- Carries the electronics of a buoy as one unit that drops into a sealed plastic box, and spreads their heat.
- Datum: centre of the box. Inside it measures 175 x 125 mm, with pillars 18 mm across at (±82, ±57).
- Box bosses at (±68, ±38) take 2.9 mm tapping screws from above.
- Charger and data terminal, each 80 x 55 mm, lie side by side on this part, with M3 studs at (±43, ±32).
- A circuit board stands above them on M3 posts at (±51, ±41).
- The charger gives off 3.8 W; the box has no fan.
- Nothing may stand out below far enough to touch the box's floor, 5.5 mm under this part.
- 50 a year.

The charger's heat has to reach still air, so the plate nearly fills the box's length and the width between its pillars: 168 x 94 mm. The two units cover 0.009 m² of its top, which leaves 0.023 m² on both faces. Bare aluminium hardly radiates, so these shed only about 4 W/m²K, or 0.09 W/K. The units' painted cases, 22 mm high, add 0.015 m² of sides and of top clear of the board, at about 9 W/m²K, or 0.13 W/K. Together they let the 3.8 W warm plate and cases by some 17 K over the air in the box. Aluminium carries the heat out from under the charger.

The size leaves 3.5 mm to the end walls, and corners of 10 mm radius pass the pillars by about 2.5 mm, so the loaded plate can be lowered straight in.

It is laser-cut from 1.5 mm 5052 and stays flat. Eight 3 mm holes take clinch studs, four for the two units and four for the board's posts. Pressed in flush, they leave the underside clear and let everything be tightened from above. Four 3.4 mm holes match the bosses.

The part in CadQuery (millimetres):

```python
"""Box plate."""

import cadquery as cq

CLEAR = {3: 3.4, 4: 4.5, 5: 5.5, 6: 6.6}
BOSSES = [(x * 68, y * 38) for x in (-1, 1) for y in (-1, 1)]
BOX_PLATE = (168, 94, 1.5)
BOX_PLATE_CORNER = 10
MODULE_X = 43
MODULE_EAR = 32
BOARD_HOLES = [(x * 51, y * 41) for x in (-1, 1) for y in (-1, 1)]
MODULE_STUDS = [(x * MODULE_X, y * MODULE_EAR) for x in (-1, 1) for y in (-1, 1)]

plate = (
    cq.Workplane("XY")
    .box(*BOX_PLATE, centered=(True, True, False))
    .edges("|Z")
    .fillet(BOX_PLATE_CORNER)
    .faces(">Z")
    .workplane(origin=(0, 0, BOX_PLATE[2]))
    .pushPoints(BOSSES)
    .hole(CLEAR[3])
    .faces(">Z")
    .workplane(origin=(0, 0, BOX_PLATE[2]))
    .pushPoints(MODULE_STUDS + BOARD_HOLES)
    .hole(3)  # for clinch studs M3
)

result = plate
```
